Four of these per buoy, 800 a year, hold an electronics shelf above a battery and also clamp the battery's tray to the housing floor. The datum is the tray's top face on the post's own axis. Below it lie 2 mm of tray with a 5.5 mm hole, then an M5 thread 11 mm deep in a cast boss. The shelf, 2 mm thick, rests at +116 mm and is held by an M5 × 12 screw from above.

The battery's side, from +2 to +97 mm, runs 6.5 mm from the axis, give or take 0.5 mm. In a 3 g knock it may lean on two of them with 55 N each, centred at +49 mm. Everything is fitted from above through the housing's mouth.

Being fitted from above, the post has to screw itself down, so it has its own M5 stud below and an M5 thread above for the shelf's screw. Aluminium hexagon bar gives a spanner grip along the whole length; it is sawn and threaded at both ends.

Bar of 10 mm across flats measures 11.5 mm over corners. However the thread stops, at least 0.7 mm is left to a battery of nominal size and 0.2 mm to the largest. The stud is 10 mm long: 2 mm pass the tray and 8 mm engage, short of the bottom of the thread. The upper thread is 11 mm deep for the 10 mm of screw that enters.

Leaning at 55 N, the battery bends the foot with 55 × 49 = 2,700 N mm. The post cannot tip over its shoulder's edge if the stud is drawn up with more than 2,700 / 5 = 540 N, and 2 N m gives about 2 kN.

The model, in CadQuery:

```python
"""Lower post."""

import math

import cadquery as cq

COARSE = {3: 0.5, 4: 0.7, 5: 0.8, 6: 1, 8: 1.25, 10: 1.5}  # ISO metric pitches
TAP_RUN_OUT = 5  # a blind thread's core hole goes this much deeper
EDGE_BREAK = 0.5
POST_AF = 10
LOWER_POST = 116
POST_STUD = 10
POST_THREAD = 11


def tapped(d, depth):
    """What a drill and a tap take out of a blind hole, down from z = 0."""
    return (
        cq.Workplane("XY")
        .circle(d / 2)
        .extrude(-depth)
        .union(
            cq.Workplane("XY")
            .circle((d - COARSE[d]) / 2)
            .extrude(-(depth + TAP_RUN_OUT))
        )
    )


def hexagon(across, z, height):
    return (
        cq.Workplane("XY", origin=(0, 0, z))
        .polygon(6, across / math.cos(math.pi / 6))
        .extrude(height)
    )


length = LOWER_POST

result = (
    cq.Workplane("XY")
    .circle(5 / 2)
    .extrude(-POST_STUD)
    .faces("<Z")
    .edges()
    .chamfer(EDGE_BREAK)
    .union(hexagon(POST_AF, 0, length))
    .cut(tapped(5, POST_THREAD).translate((0, 0, length)))
)
```
